A welding carriage grips its rail with a sprung pair of rollers. I need the piece between the hand crank and the two springs that press those rollers on.

Datum: the carriage's middle, on the base's top face; x points out toward the crank.

- Springs, 11 mm outside, stand along x at y −15 and 27, z 6. With the crank shut they must end at x 72.2.
- A 6 mm shoulder screw runs through each spring. The undersides of the heads are at x 81.
- The roller carrier has a stop face at x 71.4. Leave 0.8 mm of play toward it and toward the heads.
- The crank pin, 8 mm, stands up to z 12. It turns on a 12 mm radius about x 94, y 10, from 165° (shut) to 270°.

Load: 450 N shut, 560 N when the play is used up. Grit and spatter get in. 300 a year.

The piece turns the crank pin's arc into a straight push on two springs, so it is a crossbar with a slot across the push.

The bar runs from x 72.2 to 80.2. Those 8 mm leave exactly 0.8 mm to the carrier's stop and to the screw heads. Two 6.1 mm bores slide on the shoulders.

The pin moves in y from 13.1 down to −2, so the slot is 8.1 mm wide with 0.3 mm to spare at each end. A 31 mm wide tongue carries it out to x 90 and leaves 3.5 mm behind the pin.

When shut, the pin bears on the 6.2 mm wall toward the springs. Taken alone as a beam over the 42 mm between them, that wall sees 560 × 28.1 × 13.9 / 42 = 5.2 N m, or 69 MPa at 12 mm high. C45 carries that easily.

It is milled from a block on three sides and blackened.

CAD program (FreeCAD, mm):

```python
"""Pusher."""

import FreeCAD as App
import Part
from FreeCAD import Vector
from math import cos, radians, sin

X, Z = Vector(1, 0, 0), Vector(0, 0, 1)


def polar(radius, angle, about=(0, 0)):
    return about[0] + radius * cos(radians(angle)), about[1] + radius * sin(radians(angle))


CARRIER_X = (22, 51)
RELEASE_PIVOT = (94, 10)
CRANK_R = 12
CRANK_D = 8
CRANK_SHUT = 165
CRANK_PIN = polar(CRANK_R, CRANK_SHUT)
PUSHER_YS, PUSHER_Z, PUSHER_HIGH, PUSHER_EAR, PUSHER_END, PUSHER_PLAY, PUSHER_SCREW = (-15, 27), 6, 12, 8, 90, 0.8, 30
PUSHER_X = CARRIER_X[1] + PUSHER_SCREW - PUSHER_PLAY - PUSHER_EAR


def slot(x, low, high, width, height):
    """A slot along y, between the centres of its round ends, extruded up from z = 0."""
    r = width / 2
    a, b = Vector(x + r, low, 0), Vector(x + r, high, 0)
    c, d = Vector(x - r, high, 0), Vector(x - r, low, 0)
    wire = Part.Wire([
        Part.LineSegment(a, b).toShape(),
        Part.Arc(b, Vector(x, high + r, 0), c).toShape(),
        Part.LineSegment(c, d).toShape(),
        Part.Arc(d, Vector(x, low - r, 0), a).toShape(),
    ])
    return Part.Face(wire).extrude(Z * height)


(near, far), back, (x, y) = PUSHER_YS, PUSHER_X + PUSHER_EAR, RELEASE_PIVOT
low, high = y - CRANK_R, y + CRANK_PIN[1]

points = [(PUSHER_X, near - 6), (back, near - 6), (back, near + 5.5), (PUSHER_END, near + 5.5), (PUSHER_END, far - 5.5),
          (back, far - 5.5), (back, far + 6), (PUSHER_X, far + 6)]
outline = Part.makePolygon([Vector(*p, 0) for p in points + points[:1]])
part = Part.Face(outline).extrude(Z * PUSHER_HIGH)

# Upright edges at the pushing end
corners = [e for e in part.Edges
           if abs(e.CenterOfMass.x - PUSHER_END) < 0.01 and abs(e.CenterOfMass.z - PUSHER_HIGH / 2) < 0.01]
part = part.makeFillet(3, corners)

part = part.cut(slot(x + CRANK_PIN[0], low - 0.3, high + 0.3, CRANK_D + 0.1, PUSHER_HIGH))
for hole_y in PUSHER_YS:
    part = part.cut(Part.makeCylinder(6.1 / 2, PUSHER_EAR, Vector(PUSHER_X, hole_y, PUSHER_Z), X))

result = part
Part.show(result)
```
